On a solar panel's back, this housing holds two copper plates that join ribbons to a cable at 1500 V DC. From the backsheet and the centre of its 9 x 11 mm ribbon opening, 39 x 1 mm plates reach 1.5 to 50 mm both ways, 3.2 mm up, with 2.5 mm holes at 32 mm, 26 mm apart; a 28 x 12 x 4 mm bypass diode lies across both, 13 mm off-axis, and its heat can bring them to 125 °C at those holes; the 5.7 mm cable leaves endways 5.5 mm up, crimped on a rising anvil at 44 to 50 mm; its 19 mm clamp, ultrasonically welded on, sits at 64 to 75 mm, with 1.85 mm holes at 70 mm, 14.4 mm apart; four 14 mm lid hooks catch 3.65 mm up, at 36 mm and 24.2 mm off-axis. Bedded on 0.6 mm silicone and filled with gel, it keeps IP67 for 25 years at -40 to 85 °C, with 80 N on the cable and 21 mm of height; 1,000,000 a year.

Gel does the sealing, so the box is an open tray 14 mm high that can be filled from above. It is injection moulded in flame-retardant PC, which softens at about 140 °C and so bears the diode's 125 °C, and parted under its ledge, with 1° of draft both ways. Walls are about 1.6 mm at the floor and 1.2 mm at the rim.

The cable is pushed through a bore of about 5.5 mm, tight on its jacket, in a wall otherwise unbroken, so gel cannot run out. Outside, an 11 mm saddle and two dowels take the clamp, and a pull stops there before it reaches the crimp. Between flat faces the clamp's weld would have no line to start from, so the saddle's ledge has two ridges to melt, 0.4 mm high, 0.8 mm wide and 7.8 mm long, 5.2 mm to each side of the cable's axis.

Ribs lift the plates 1 mm so that gel gets beneath, and 2 mm pegs are staked over them with 4 mm heads. Heads moulded on would be caught in the mould, and 1.5 mm too wide for the plates' 2.5 mm holes, so the pegs are moulded straight. They stand 4 mm above the plates and taper there from 2 to 1.8 mm, which holds the plastic for a head 0.9 mm high. In the floor, a funnel from 15.9 to 12.5 mm square gathers the ribbons, and an 8 mm window admits the anvil. Rims 1 mm wide set the silicone at 0.6 mm. The lid hooks under a 1.5 mm ledge, inside guards that keep fingernails away.

The part in FreeCAD (millimetres):

```python
"""End box, drawn as it is moulded, before its pegs are staked and its clamp is welded on."""

import math

import FreeCAD as App
import Part
from FreeCAD import Vector

EXIT_R = 2
BOX_L, BOX_W, BOX_H, BOX_R, WALL, DRAFT = 128, 45, 14, 4, 1.6, 1
LEDGE_W, RIB_W, RIB_H, RIB_L, RIB_Y = 1.5, 1, 1, 20, 13
BED_H, BED_RIM = 0.6, 1  # sealant under the floor, and the rims that set its thickness
FLOOR_AT = BED_H + WALL
WINDOW, FUNNEL = 12.5, 1.7  # for the tails, with a 45 degree lead-in from below
PLATE_T = 1
PLATE_END = 50
PLATE_AT = FLOOR_AT + RIB_H
PLATE_TOP = PLATE_AT + PLATE_T
PEG_X = 32
PEG_D = 2
HEAD_D = 4  # of the head that staking makes of a peg's tip
HEAD_H = 0.9
STRANDS_D = 2.6
CABLE_GRIP = 5.5
CRIMP_L = 6
ANVIL_X, ANVIL_W = PLATE_END - CRIMP_L / 2, 8  # window under it for the anvil and lower electrode
CABLE_AT = PLATE_TOP + STRANDS_D / 2
LEDGE_AT = CABLE_AT - WALL
NOSE_L, NOSE_W, NOSE_D = 11, 19, CABLE_GRIP + 2 * WALL
DOWEL_X, DOWEL_Y, DOWEL_D = 6, 7.2, 1.6
RIDGE_Y, RIDGE_H = 5.2, 0.4  # energy director for the clamp's weld
PLAY, FIT = 0.1, 0.25
HOOK_X = 36
HOOK_W = 14
HOOK_T = 1.4
BARB = 0.8
HOOK_Y = BOX_W / 2 + LEDGE_W + 2 * PLAY
GUARD_W, GUARD_Y = HOOK_W + 2 * FIT, HOOK_Y + HOOK_T + BARB + FIT  # inside of the pocket round each hook
CLAMP_SEAT = Vector(BOX_L / 2, 0, CABLE_AT)


def rounded_rectangle(length, width, radius, x, z):
    """Wire of a rectangle with round corners, centred on (x, 0, z)."""
    a, b, r = length / 2, width / 2, radius
    k = r * (1 - math.sqrt(0.5))
    points = [Vector(x + px, py, z) for px, py in (
        (a, r - b), (a, b - r), (a - k, b - k),
        (a - r, b), (r - a, b), (k - a, b - k),
        (-a, b - r), (-a, r - b), (k - a, k - b),
        (r - a, -b), (a - r, -b), (a - k, k - b),
    )]
    edges = []
    for i in range(0, 12, 3):
        edges.append(Part.LineSegment(points[i], points[i + 1]).toShape())
        edges.append(Part.Arc(points[i + 1], points[i + 2], points[(i + 3) % 12]).toShape())
    return Part.Wire(edges)


def block(length, width, radius, z, height, taper=0, x=0):
    """Rounded block from z up, or down if height is negative; it narrows away from z by the taper."""
    base = rounded_rectangle(length, width, radius, x, z)
    if taper == 0:
        return Part.Face(base).extrude(Vector(0, 0, height))
    d = abs(height) * math.tan(math.radians(taper))
    end = rounded_rectangle(length - 2 * d, width - 2 * d, radius - d, x, z + height)
    return Part.makeLoft([base, end], True, True)


def fillet_bottom(shape, radius):
    low = min(e.CenterOfMass.z for e in shape.Edges)
    return shape.makeFillet(radius, [e for e in shape.Edges if e.CenterOfMass.z < low + 1e-3])


def cable_way():
    """The bore through the box's wall and on between saddle and clamp; x counts from the box's end."""
    length = NOSE_L + 2 * WALL
    end_r = CABLE_GRIP / 2 + length * math.tan(math.radians(DRAFT / 2))
    return Part.makeCone(CABLE_GRIP / 2, end_r, length, Vector(-2 * WALL, 0, 0), Vector(1, 0, 0))


def box_room(height):
    room = block(BOX_L - 2 * WALL, BOX_W - 2 * WALL, BOX_R - WALL, FLOOR_AT, height - FLOOR_AT, -DRAFT)
    return fillet_bottom(room, WALL / 2)


def floor_windows():
    """A funnel that gathers the tails and the anvil's window."""
    funnel = block(WINDOW + 2 * FUNNEL, WINDOW + 2 * FUNNEL, EXIT_R + FUNNEL, 0, FUNNEL, 45)
    window = block(WINDOW, WINDOW, EXIT_R, FUNNEL, FLOOR_AT - FUNNEL)
    anvil = block(ANVIL_W, ANVIL_W, BED_RIM, 0, FLOOR_AT, x=ANVIL_X)
    return funnel.multiFuse([window, anvil])


def bed():
    """Silicone that bonds and seals a box to the backsheet, between a rim at its edge and one round each window."""
    inset, mouth = 1.5 * WALL + BED_RIM, WINDOW + 2 * (FUNNEL + BED_RIM)
    sealant = block(BOX_L - 2 * inset, BOX_W - 2 * inset, BED_RIM, 0, BED_H)
    sealant = sealant.cut(block(mouth, mouth, EXIT_R + FUNNEL + BED_RIM, 0, BED_H))
    return sealant.cut(block(ANVIL_W + 2 * BED_RIM, ANVIL_W + 2 * BED_RIM, 2 * BED_RIM, 0, BED_H, x=ANVIL_X))


def rib():
    """Rib with round ends, centred on the origin."""
    a, r = (RIB_L - RIB_W) / 2, RIB_W / 2
    outline = Part.Wire([
        Part.LineSegment(Vector(-a, -r, 0), Vector(a, -r, 0)).toShape(),
        Part.Arc(Vector(a, -r, 0), Vector(a + r, 0, 0), Vector(a, r, 0)).toShape(),
        Part.LineSegment(Vector(a, r, 0), Vector(-a, r, 0)).toShape(),
        Part.Arc(Vector(-a, r, 0), Vector(-a - r, 0, 0), Vector(-a, -r, 0)).toShape(),
    ])
    return Part.Face(outline).extrude(Vector(0, 0, RIB_H))


hollows, way = [box_room(BOX_H), floor_windows(), bed()], cable_way().translated(CLAMP_SEAT)

upper, lower = [block(BOX_L, BOX_W, BOX_R, LEDGE_AT, rise, DRAFT) for rise in (BOX_H - LEDGE_AT, -LEDGE_AT)]
part = fillet_bottom(upper.fuse(lower).removeSplitter(), 1.5 * WALL)

core_w = BOX_W - 3 * WALL
core = Part.makeBox(BOX_L, core_w, BOX_H, Vector(-BOX_L / 2, -core_w / 2, 0))
for rise in (BOX_H - FIT - LEDGE_AT, BED_H - LEDGE_AT):  # guards that keep fingernails from the lid's hooks
    for x in (-HOOK_X, HOOK_X):
        guard = block(GUARD_W + 2 * WALL, 2 * (GUARD_Y + WALL), WALL, LEDGE_AT, rise, DRAFT, x)
        guard = guard.cut(block(GUARD_W, 2 * GUARD_Y, FIT, LEDGE_AT, rise, -DRAFT, x))
        part = part.fuse(guard.cut(core))
part = part.removeSplitter()

# ledge for the hooks
ledge = block(BOX_L + 2 * LEDGE_W, BOX_W + 2 * LEDGE_W, BOX_R + LEDGE_W, LEDGE_AT, WALL)
nose = block(2 * NOSE_L, NOSE_W, WALL, LEDGE_AT, WALL, x=BOX_L / 2)
part = part.fuse(ledge.fuse(nose).removeSplitter()).removeSplitter()

# saddle and dowels for the clamp
saddle_x = BOX_L / 2 - WALL
left = Vector(saddle_x, -NOSE_D / 2, CABLE_AT)
right = Vector(saddle_x, NOSE_D / 2, CABLE_AT)
half_disc = Part.Wire([
    Part.Arc(left, Vector(saddle_x, 0, CABLE_AT - NOSE_D / 2), right).toShape(),
    Part.LineSegment(right, left).toShape(),
])
saddle = Part.Face(half_disc).extrude(Vector(NOSE_L + WALL, 0, 0))
part = part.fuse(saddle).removeSplitter().cut(way)
for y in (-DOWEL_Y, DOWEL_Y):
    part = part.fuse(Part.makeCylinder(DOWEL_D / 2, WALL, CLAMP_SEAT + Vector(DOWEL_X, y, 0)))

# ridges that melt into the weld; their lower halves are sunk in the ledge
for y in (-RIDGE_Y, RIDGE_Y):
    diamond = Part.makePolygon([CLAMP_SEAT + Vector(WALL, y + dy, dz) for dy, dz in (
        (RIDGE_H, 0), (0, RIDGE_H), (-RIDGE_H, 0), (0, -RIDGE_H), (RIDGE_H, 0),
    )])
    part = part.fuse(Part.Face(diamond).extrude(Vector(NOSE_L - 2 * WALL, 0, 0)))

for hollow in hollows:
    part = part.cut(hollow)

for x in (-PEG_X, PEG_X):
    for y in (-RIB_Y, RIB_Y):
        # ribs under the plates, clear of diode and tabs
        plate_rib = rib().translated(Vector(x, y, FLOOR_AT))
        # pegs, to be heat-staked over the plates; a tip has the volume of its head
        peg = Part.makeCylinder(PEG_D / 2, RIB_H + PLATE_T, Vector(x, y, FLOOR_AT))
        tip_h = HEAD_H * (HEAD_D / (PEG_D - PLAY)) ** 2
        tip = Part.makeCone(PEG_D / 2, PEG_D / 2 - PLAY, tip_h, Vector(x, y, PLATE_TOP))
        part = part.fuse(plate_rib.multiFuse([peg, tip]))

result = part.removeSplitter()
Part.show(result)
```
